Water for a pool cleaner's pump, 22,000 L/h, comes in sideways from all round and leaves upward. Design the shroud between intake and outlet.

Datum: pump axis, z up from the tops of four posts.
- Posts on a 108 circle at 45 degrees, for 3.5 mm screws. The surface under them is at z -16.
- Impeller 78 across, blades around z 15, 2,850 rpm. It must lift out through the shroud.
- From above, an outlet grille's vanes hang in to z 41, at a radius of up to 38.2. Its two clips, opposite each other on the 0 degree line, reach down to z 43 at radius 40 to 43 and are 10.4 wide at z 60.
- A collar with a bore of about 84.7 surrounds the shroud's top at z 60.
- Pressure about 3.6 kPa; chlorinated water.
- 40,000 a year.

A small, steady gap at the blade tips matters most, so I want a stiff material that water doesn't swell: polypropylene with 30% glass, injection moulded.

The bore is 80.4 at its throat, z 11, and leaves about 1.1 round the blades. Above that it narrows by 1 degree for the mould, to 78.7 at the top, so the 78 impeller still lifts out. Below the throat a bell mouth opens to 92.4, because water turning in from the side would break away from a sharp edge.

The wall is 2.5, measured radially, and the shroud 60 high, which leaves about 0.5 to the collar. Where the bell mouth flares most, 2 to 3 above its foot, the wall is only 1.5 thick. That will do: 3.6 kPa at a radius of 46 stresses it by about 0.1 MPa. The grille's clips would hit the upper wall, so two notches go down to z 41.5, 13.5 wide at the top with leaning sides where the mould halves shut. Four ears, 3 thick, stand on the posts.

The part in CadQuery (millimetres):

```python
"""Duct. Shrouds the impeller, which passes out through it; notched for the grille's clips"""

from math import radians, tan
import cadquery as cq

DRAFT = 1
WALL = 3
THIN_WALL = 2.5
SHUT_OFF = 3.5  # lean of an edge beside which the halves of a mould shut on each other
MEDIUM = (3.5, 2.8, 3.9, 7.6)
SHANK, PILOT, CLEAR, BOSS = range(4)
GRILLE_CLIP = (10, 1.5)
COLLAR_Z = 220
DUCT_BORE = 80.4
DUCT_FROM = 172
DUCT_TO = 232
DUCT_CIRCLE = 108
DUCT_LIP = 2
DUCT_NOTCH = COLLAR_Z - 6.5 - DUCT_FROM  # the floor of its notches, from its foot


def turned(points):
    """A profile (radius, z) turned about z."""
    return cq.Workplane("XZ").polyline(points).close().revolve(360, (0, 0, 0), (0, 1, 0))


def lean(high, draft=DRAFT):
    """How far a drafted face moves in over that height."""
    return high * tan(radians(draft))


def duct_profile(out=0):
    """Bell mouth and throat, from below; out is the distance from the bore, measured radially."""
    r, high = DUCT_BORE / 2 + out, DUCT_TO - DUCT_FROM
    return [(r + 6, 0), (r + 2, 3), (r + 0.4, 7), (r, 11), (r - lean(high - 11), high)]


def duct_notches():
    high, half = DUCT_TO - DUCT_FROM, (GRILLE_CLIP[0] + 3.5) / 2
    foot = half - lean(high - DUCT_NOTCH, SHUT_OFF)
    return (
        cq.Workplane("YZ")
        .polyline([(-foot, DUCT_NOTCH), (foot, DUCT_NOTCH), (half, high), (-half, high)])
        .close()
        .extrude(DUCT_BORE, both=True)
    )


high = DUCT_TO - DUCT_FROM

# the bell mouth ends in a land
land = cq.Workplane("XY").circle(duct_profile(THIN_WALL)[0][0]).extrude(DUCT_LIP, taper=DRAFT)
ears = (
    cq.Workplane("XY")
    .polarArray(DUCT_CIRCLE / 2 - 5, 45, 360, 4)
    .slot2D(22, 12)
    .extrude(WALL, taper=DRAFT)
)
holes = (
    cq.Workplane("XY")
    .polarArray(DUCT_CIRCLE / 2, 45, 360, 4)
    .circle(MEDIUM[CLEAR] / 2)
    .extrude(WALL)
)

duct = (
    turned([*duct_profile(THIN_WALL), (0, high), (0, 0)])
    .union(land)
    .union(ears)
    .cut(turned([*duct_profile(), (0, high), (0, 0)]))
    .cut(duct_notches())
    .cut(holes)
)

result = duct
```
